The shutter behind a vacuum chamber's window is turned with a round aluminium knob. A spring plunger inside the knob is set with a key through a hole in its front, and that hole stays open afterwards. This part closes it.

- Knob front: flat, 52 mm across inside a 1 mm chamfer on a 54 mm knob.
- Hole: 6.6 mm, centred 20 mm from the knob's axis. The plunger ends 20 mm below the surface and does not press on the cover.
- Fingers grip and turn the knob through 70°, so no edge may stand out past the flat or catch a glove.
- It is used in room air and wiped with alcohol.
- We need 20 a year and have no press tools.

The only job is to cover a 6.6 mm hole that lies off centre, without adding anything that catches a glove.

A plain disc of 51 mm does it. A round disc can be put on at any angle, but it must be centred. At 52 mm it would fill the flat exactly and have no room for that: glued 0.3 mm off centre, its edge would stand 0.3 mm out past the flat, where a glove can catch. 51 mm leaves 0.5 mm all round for cutting and for placing it by eye. The hole's far edge lies 23.3 mm from the axis, so the disc overlaps it by 2.2 mm there.

It is 1 mm 304 sheet, which stands alcohol without paint. With 20 a year and no press tools, it is laser-cut, then tumbled to take the sharpness off its rim. No force acts on it from behind, so it is glued down and has no screw holes.

The model, in CadQuery:

```python
"""Knob cap."""

import cadquery as cq


def make_ring(bore, outside, high):
    """Washers, spacers, ring magnets and, with no bore, discs."""
    ring = cq.Workplane("XY").circle(outside / 2)
    if bore:
        ring = ring.circle(bore / 2)
    return ring.extrude(high)


result = make_ring(0, 51, 1)  # 0.5 inside the knob's flat all round
```
